This plate is the bottom of a small wooden model rover's body, which is pushed together without glue. A gearbox hangs through it.

Datum: middle of the front edge; x sideways, s rearwards along the plate.
- Body sides: inner faces at x ±22.5, 2 mm thick. Their notches, 2 mm deep, lie at s 7–15, 31–39, 47–54 and 62–70.
- Front plate at s 0, at 85.3°: its fingers are at x ±5.5 and ±(12–18.5).
- Tail wall at s 85.3, at 94.7°: fingers at x ±3.5 and ±(10.5–17.5).
- Gearbox walls, 2 mm thick, stand at x ±(14–16), s 29–76. Gears and motor fill the space between them from s 29 to 71. The walls' shoulders push up from below with 1.2 N, the rover's weight.
- Two bulkheads have feet 2 mm thick at x ±(17–21), ending at s 25 and s 80.
- Sheets vary by 0.1 mm. Indoor use.
- 30,000 a year.

Everything that meets this plate does so at its edges or straight through it, so a flat 2 mm plywood plate, cut by laser, does the job. Eight tabs reach through the body sides and end flush with them.

The gearbox needs one large window. It merges with the two wall slots, which run 5 mm further back than the window, so that each wall is held on both faces there. About 6.4 mm of wood is left between each slot and the body side. The bulkheads' mortises lie ahead of the slots and behind them.

The front notches are 2.17 mm deep and the rear ones 1.99 mm, because the end plates don't stand square to the floor. With sheets that vary by 0.1 mm, plain slots would be loose or jam. The slots are 0.06 mm shorter than their tabs and carry 0.14 mm nibs, which crush as the plates go together.

CAD program (CadQuery, mm):

```python
"""Floor."""

import math
import cadquery as cq

T = 2  # basswood ply
PLY_SPREAD = 0.1  # the sheets are sanded and graded to this, either way
GRIP = 0.06  # every slot is this much under its tab
NIB, NIB_WIDTH = 0.14, 0.8  # a nib on both walls crushes: 0.34 in all, and 0.14 if tab and slot each stray 0.1
LEAD_IN = 0.3  # on the tabs' corners
RIGHT_LEFT = (-1, 1)


def step(point, angle, along, across=0):
    """The point that lies so far along a direction, and so far to its left."""
    c, s = math.cos(math.radians(angle)), math.sin(math.radians(angle))
    return point[0] + along * c - across * s, point[1] + along * s + across * c


def heading(a, b):
    return math.degrees(math.atan2(b[1] - a[1], b[0] - a[0]))


def cos(angle):
    return math.cos(math.radians(angle))


def sin(angle):
    return math.sin(math.radians(angle))


HALF = 24.5  # to the outside of the sides
INSIDE = HALF - T
CHIN_Y = -56.5
TAIL_Y = 28.5
CHIN_FINGERS = [(-18.5, -12), (-5.5, 5.5), (12, 18.5)]
FLOOR_RISE = 4.7
FLOOR_LENGTH = (TAIL_Y - CHIN_Y) / cos(FLOOR_RISE)
FLOOR_TABS = [(7, 15), (31, 39), (47, 54), (62, 70)]
FLOOR_WINDOW, FLOOR_SLOT_END = (29, 71), 76  # for the gears and motor, and for the gearbox walls
TAIL_FINGERS = [(-17.5, -10.5), (-3.5, 3.5), (10.5, 17.5)]
BULKHEAD_PLACES = 25, 80  # along the floor
BULKHEAD_FOOT = (17, 21)
BELLY = 16  # from the middle to the outside of the gearbox walls


def outline(points):
    return cq.Workplane("XY").polyline(points).close().extrude(T)


def strip(xs, ys):
    return (
        cq.Workplane("XY")
        .center(sum(xs) / 2, sum(ys) / 2)
        .rect(abs(xs[1] - xs[0]), abs(ys[1] - ys[0]))
        .extrude(T)
    )


def tight(span):
    return min(span) + GRIP / 2, max(span) - GRIP / 2


def ply(middle):
    return middle - T / 2, middle + T / 2


def roomy(span):
    """Wide enough for the thickest sheets."""
    spare = PLY_SPREAD * round(abs(span[1] - span[0]) / T) / 2
    return min(span) - spare, max(span) + spare


def nibbed(xs, ys, x_nib, y_nib=0):
    """The corners of a slot with a nib in the middle of its x walls, and of its y walls."""
    corners = [(max(xs), min(ys)), (max(xs), max(ys)), (min(xs), max(ys)), (min(xs), min(ys))]
    points = []
    for a, b, nib in zip(corners, corners[1:] + corners[:1], (x_nib, y_nib) * 2):
        wall = [(-NIB_WIDTH / 2, 0), (0, nib), (NIB_WIDTH / 2, 0)] if nib else []
        points += [a, *(step(a, heading(a, b), math.dist(a, b) / 2 + along, high) for along, high in wall)]
    return points


def gripping(span, walls):
    """A notch grips its tab's width. A mortise, one ply across, grips its thickness too."""
    if math.isclose(abs(walls[1] - walls[0]), T):
        return nibbed(tight(span), roomy(walls), NIB, NIB)
    return nibbed(tight(span), walls, NIB)


def slot_x(xs, ys):
    """A slot or notch that grips along x."""
    return outline(gripping(xs, ys))


def slot_y(xs, ys):
    return outline([(x, y) for y, x in gripping(ys, xs)])


def tenon(xs, ys):
    """A tab with its corners eased; it starts inside its plate."""
    return strip(xs, ys).edges("|Z").chamfer(LEAD_IN)


def finger_depth(corner):
    """How deep fingers go where two plates meet at that angle."""
    return T * sin(corner) if corner >= 90 else T / math.tan(math.radians(corner / 2))


piece = strip((-INSIDE, INSIDE), (0, FLOOR_LENGTH))
for tab in FLOOR_TABS:
    piece = piece.union(tenon((-HALF, HALF), tab))
for span in CHIN_FINGERS:
    piece = piece.cut(slot_x(span, (-1, finger_depth(90 - FLOOR_RISE))))
for span in TAIL_FINGERS:
    piece = piece.cut(slot_x(span, (FLOOR_LENGTH - finger_depth(90 + FLOOR_RISE), FLOOR_LENGTH + 1)))
piece = piece.cut(strip([s * (BELLY - T + 2 * NIB) for s in RIGHT_LEFT], tight(FLOOR_WINDOW)))
for s in RIGHT_LEFT:
    piece = piece.cut(slot_y(ply(s * (BELLY - T / 2)), (FLOOR_WINDOW[0], FLOOR_SLOT_END)))
    for along in BULKHEAD_PLACES:
        piece = piece.cut(slot_x([s * x for x in BULKHEAD_FOOT], (along - T, along)))

result = piece
```
